Under a drone's flat belly, one beam on each side must seat the front and rear landing legs and carry half of the payload. Datum: the middle of the beam, on the belly's underside.

The leg axes cross the beam at right angles, 12 mm below the belly and 108.25 mm either side of the middle. Each leg wears a rubber bush of 19 mm seat diameter, between flanges 8 mm apart. A cap closes the lower half of the bush, level with the leg's axis. Two M3 screws per cap, 16 mm either side of the leg, run up through the beam into the body's frame.

Payload hangers with M4 studs screw in from below, 45 mm either side of the middle.

In a hard landing each leg pushes up with 216 N and each hanger pulls down with 78 N. Every gram counts. Quantity: 400 a year, for outdoor use.

The bush flanges set the width at 8 mm and the leg axis sets the height at 12, so the beam is a bar of 8 x 12 mm, 256.5 mm long. Aluminium 6061-T6 takes threads and mills quickly. The whole outline is cut from one side, then the screw holes are drilled in a jig. Its flat top is bonded to the belly.

Half-round seats of 19 mm open downward and leave 2.5 mm above the bush. Beyond each seat the bar runs on to 20 mm from the leg's axis, to hold the outer cap screw.

Between the legs, three slots and six round holes, all 8.5 mm high, lighten the beam. They leave solid metal at the M4 threads and the screws. The hangers bend the middle by 78 x 63 = 4,900 N·mm. Over a section modulus of 124 mm³ at the slots, that is 40 MPa. The same moment acts at the M4 holes, which leave 4 mm of the width and so 96 mm³. That is 51 MPa, against a yield of about 275.

CAD program (build123d, mm):

```python
"""Leg saddle. A beam, bonded under the belly. It seats a front and a rear leg and carries two of the payload's hangers.
x runs along the beam and y points up. The legs' axes are at y = 0, and the belly's underside is at y = 12."""

import math
from build123d import *

CLEAR = {3: 3.4, 4: 4.5}
LEG_ANGLES = (60, 120, 240, 300)
CLAMP_R, CLAMP_W, CLAMP_T, CLAMP_PITCH, CLAMP_SEAT = 125, 40, 8, 32, 19  # the drone has four clamps, at CLAMP_R from its centre
SADDLE_H, SADDLE_WINDOW, SADDLE_HOLES, SADDLE_SLOTS = 12, 8.5, (56.5, 68, 79.5), (24, 27)  # holes from the middle; length and pitch of three slots
DAMPER_PITCH = 90


def sin(angle):
    return math.sin(math.radians(angle))


def cos(angle):
    return math.cos(math.radians(angle))


def polar(radius, angle, centre=(0, 0)):
    return (centre[0] + radius * cos(angle), centre[1] + radius * sin(angle))


CLAMP_X, CLAMP_Y = polar(CLAMP_R, LEG_ANGLES[0])


def saddle_outline():
    with BuildSketch() as outline:
        RectangleRounded(2 * CLAMP_Y + CLAMP_W, SADDLE_H, 1, align=(Align.CENTER, Align.MIN))
        with GridLocations(2 * CLAMP_Y, 0, 2, 1):
            Circle(CLAMP_SEAT / 2, mode=Mode.SUBTRACT)
        with Locations((0, SADDLE_H / 2)):
            with Locations(*[(side * x, 0) for x in SADDLE_HOLES for side in (-1, 1)]):
                Circle(SADDLE_WINDOW / 2, mode=Mode.SUBTRACT)
            with GridLocations(SADDLE_SLOTS[1], 0, 3, 1):
                SlotOverall(SADDLE_SLOTS[0], SADDLE_WINDOW, mode=Mode.SUBTRACT)
    return outline.sketch


def clamp_block(outline, screws, hole):
    """A piece of the legs' clamps. It stands on y = 0, and its screws pass through along y."""
    with BuildPart() as block:
        with BuildSketch():
            add(outline)
        extrude(amount=CLAMP_T / 2, both=True)
        with Locations(*screws):
            Hole(hole / 2)
    return block.part


CLAMP_HOLES = [Pos(side * CLAMP_PITCH / 2, 0, 0) * Rot(90, 0, 0) for side in (-1, 1)]
SADDLE_SCREWS = [Pos(side * CLAMP_Y, 0, 0) * place for side in (-1, 1) for place in CLAMP_HOLES]
SADDLE_HANGERS = [Pos(side * DAMPER_PITCH / 2, 0, 0) * Rot(90, 0, 0) for side in (-1, 1)]

with BuildPart() as saddle:
    add(clamp_block(saddle_outline(), SADDLE_SCREWS, CLEAR[3]))
    with Locations(*SADDLE_HANGERS):
        Hole(4 / 2)

result = saddle.part
```
